- Keeps two flat copper spirals apart inside a pulse coil. They lie face to face on one axis, 4 mm apart, each 68.6 mm inside and 112 mm outside.
- A copper strip, 68.4 mm across its outside, already joins the spirals at the bore when this part goes in. Access is from the sides, left and right.
- Between the spirals: up to 2,000 V, and a pull of about 35 kN at each shot (5.5 MPa over a 90 mm circle).
- Two temperature probes lie in the same gap, on the right. Each is 6 mm wide and 3.5 mm thick, centred 6 mm to either side of the middle line, and runs from 42 mm off the axis outward to 84 mm.
- Two copper bars cross the gap's level in front, 57 mm from the axis and 14 to 30 mm to each side.
- Everything is then potted in epoxy under vacuum. Up to 100 °C.
- 40 coils a year.

A full ring can't get in, because the strip at the bore already joins the spirals. I make it as two half rings, slid in from left and right, with 0.2 mm between them.

The material has to insulate, stay stiff at 100 °C and bond to epoxy, so it is 4 mm G10 laminate, milled from sheet. Under the spirals the two halves offer about 5,800 mm² after the slots. The pull gives 35,000/5,800 = 6 MPa, little for G10 pressed flat.

The bore is 68.6 mm, just clear of the strip. The outside is 113 mm, so the plate stands 0.5 mm beyond the spirals and still misses the copper bars by about 2 mm.

Two slots 7 mm wide, open at the rim, take the probes with 0.5 mm on each side for resin. The 4 mm plate is thicker than the 3.5 mm probes, so the spirals press on the plate and not on them. Both halves have the slots, so there is only one part to make; the left pair fills with resin.

The part in CadQuery (millimetres):

```python
"""Separator. Two of these half discs hold the spirals apart against their pull. The switch and the sensor lie in the slots of one."""

import cadquery as cq

WINDING_BORE = 68.6
SEPARATOR_D = 113
SEPARATOR_T = 4
PLAY = 0.2
PROBE_FROM = 42
PROBE_TO = 84
PROBE_Y = 6
PROBE_W = 6
PROBE_SLOT = 7
SIDES = (-1, 1)

ring = (
    cq.Workplane("XY")
    .circle(SEPARATOR_D / 2)
    .circle(WINDING_BORE / 2)
    .extrude(SEPARATOR_T / 2, both=True)
)

half_space = cq.Workplane("XY", origin=(PLAY / 2, 0, 0)).box(
    SEPARATOR_D, 2 * SEPARATOR_D, 2 * SEPARATOR_T, centered=(False, True, True)
)

slots = (
    cq.Workplane("XY")
    .pushPoints([((PROBE_FROM + PROBE_TO) / 2, j * PROBE_Y) for j in SIDES])
    .slot2D(PROBE_TO - PROBE_FROM - PROBE_W + PROBE_SLOT, PROBE_SLOT)
    .extrude(SEPARATOR_T, both=True)
)

half = ring.intersect(half_space).cut(slots)

result = half
```
